A cross shaft in a robot's hull drives its swinging tracks. Each end needs a bearing in the hull's side.

Datum: inner face of the hull's side, on the shaft's axis; plus is outward.
1. Shaft: 34.95 mm steel, ending at -4. It carries an O-ring at -12 and lets out grease at -34, fed by a nipple in its end face that a grease gun must reach from outside.
2. A pinion 80 mm across, with its shim, ends at -63.5.
3. Hull side: 10 mm aluminium with a 46 mm bore and six M6 threads on a 60 mm circle. The shaft is already in place when the bearing is fitted.
4. A moving belt passes at +23.
5. Load: about 12 kN; 21 kN if one track jams. The shaft turns at 23 degrees a second.
6. Water and mud outside, IP67.
7. 240 a year.

Slow turning under high load, with grease, suits a plain bronze bush, turned in one piece from cored bar. It has to go in from outside, over the shaft's end, so its flange is outside: 74 mm across, 6 mm thick, with six 6.6 mm holes.

The bush reaches inward to -63, half a millimetre from the shim, to use all the shaft's length. On the 48 mm that bear inside the O-ring, 12 kN gives 7.1 MPa. It is open at the outer end for the grease gun.

Inside the hull it is 44 mm across, 2 mm under the bore, so that only its 45.97 mm seat has to slide in. An O-ring in a groove there keeps water out.

The bore's inner mouth has to slide over the shaft's own O-ring, which is 36 mm across. A 0.5 mm chamfer would open to just 36 mm, at 45 degrees, and could cut the ring. So this mouth has a 15 degree lead-in 3 mm long, which opens to 36.6 mm; it takes 3 of the 51 mm inside the O-ring.

The long nose is the weak spot. With the load at the middle of the bearing length, 34 mm from the seat, bending gives 81 MPa, and a jam 142 MPa, close to the 150 MPa proof stress of phosphor bronze. The O-ring's groove in the seat is weaker still: it leaves 42 mm round the 35 mm bore, 39 mm from the load. Bending gives 124 MPa there, and a jam 217 MPa, at which phosphor bronze would bend for good. So the bar is continuously cast aluminium bronze CuAl10Fe5Ni5, with a proof stress of 280 MPa, 1.29 times what a jam gives. That alloy is hard enough to score a soft shaft, so the shaft's designer is asked to induction-harden the shaft, to at least 50 HRC, where it runs in the bush, from -63 to its end at -4, and to grind it to its 34.95 mm afterwards.

The part in CadQuery (millimetres):

```python
"""Counter bush, of aluminium bronze CuAl10Fe5Ni5. z runs outward along the shaft from the middle of the hull; the brief's datum lies at z = 212."""

import cadquery as cq

CLEAR = {3: 3.4, 4: 4.5, 5: 5.5, 6: 6.6, 8: 9, 10: 11, 12: 13, 16: 18}
SLIP = 0.03  # clearance of hubs and pilots, off the shaft

HULL_X = 222
GEAR_X = 116
GEAR_W = 30
PINION_TO = GEAR_X + GEAR_W + 2
CUP_D = 46
CUP_MOUTH, CUP_LEAD = 36.6, 3  # a 15 degree lead-in, which slides over the shaft's O-ring

START, END = PINION_TO + 1, HULL_X + 6
LEAD = 0.5
NOSE_R = (CUP_D - 2) / 2
PILOT_R = (CUP_D - SLIP) / 2
PILOT_LEAD = (PILOT_R - NOSE_R) / 2
FLANGE_R = 74 / 2
BORE_R = 35 / 2
GROOVE_R, GROOVE_Z, GROOVE_W = 42 / 2, 215, 3.4

half_section = [
    # outside
    (NOSE_R - LEAD, START),
    (NOSE_R, START + LEAD),
    (NOSE_R, 210),
    (PILOT_R - PILOT_LEAD, 210),
    (PILOT_R, 210 + PILOT_LEAD),
    (PILOT_R, GROOVE_Z),
    (GROOVE_R, GROOVE_Z),
    (GROOVE_R, GROOVE_Z + GROOVE_W),
    (PILOT_R, GROOVE_Z + GROOVE_W),
    (PILOT_R, HULL_X),
    (FLANGE_R - LEAD, HULL_X),
    (FLANGE_R, HULL_X + LEAD),
    (FLANGE_R, END - LEAD),
    (FLANGE_R - LEAD, END),
    # bore
    (BORE_R + LEAD, END),
    (BORE_R, END - LEAD),
    (BORE_R, START + CUP_LEAD),
    (CUP_MOUTH / 2, START),
]

bush = cq.Workplane("XZ").polyline(half_section).close().revolve(360, (0, 0), (0, 1))

cup_screws = (
    cq.Workplane("XY", origin=(0, 0, HULL_X - 1))
    .polarArray(60 / 2, 0, 360, 6)
    .circle(CLEAR[6] / 2)
    .extrude(END - HULL_X + 2)
)

result = bush.cut(cup_screws)
```
